Each of the two pulleys in a robot's belt drive is open on its outer side, and needs something to keep the belt on and hold the pulley endwise on its shaft. The pulley's outer face is the datum: its bore is 14 mm, the shaft ends 4.5 mm inside it with an M5 thread, the belt runs to within 0.5 mm of the face with its back at a radius of 20.3 mm, and a fixed cover lies 2.5 mm outside. It spins at up to 5,500 rpm in both directions, so it must stay centred, and 600 are needed a year.

Only 2.5 mm is free outside the pulley, and a screw head alone would fill it. The head has to go down into the bore.

The part is a thin disc with a boss. The disc is 44 mm across, which stands 1.7 mm above the belt's back, and 1.2 mm thick, which leaves 1.3 mm to the cover. The 13.8 mm boss enters the bore by 4 mm and centres the disc. It stops 0.5 mm short of the shaft, so the screw pulls the disc onto the pulley.

A 10 mm counterbore, 3 mm deep, sinks a low M5 button head of 2.75 mm just below the surface. Under it 2.2 mm of metal remains. S355 steel carries the screw's clamping force on that thin floor. Every surface is round, so the part is turned from bar, drilled and parted off. Zinc plating keeps it from rusting.

The model, in CadQuery:

```python
"""Pulley flange."""

import cadquery as cq

PULLEY_FLANGE = 1.2
CLEARANCE = {3: 3.4, 4: 4.5, 5: 5.5, 6: 6.6, 8: 9, 10: 11, 12: 13.5}

SERVO_400_SHAFT_D = 14
PULLEY_RIM_R = 22
PULLEY_BOSS, PULLEY_SCREW_SUNK = 4, 3
PULLEY_FLANGE_PROFILE = [(0, -PULLEY_BOSS), (SERVO_400_SHAFT_D / 2 - 0.4, -PULLEY_BOSS), (SERVO_400_SHAFT_D / 2 - 0.1, 0.3 - PULLEY_BOSS), (SERVO_400_SHAFT_D / 2 - 0.1, 0),
                         (PULLEY_RIM_R, 0), (PULLEY_RIM_R, PULLEY_FLANGE), (0, PULLEY_FLANGE)]

result = (
    cq.Workplane("XZ")
    .polyline(PULLEY_FLANGE_PROFILE)
    .close()
    .revolve(360, (0, 0), (0, 1))
    .faces(">Z")
    .workplane(origin=(0, 0, PULLEY_FLANGE))
    .cboreHole(CLEARANCE[5], 10, PULLEY_SCREW_SUNK)
)
```
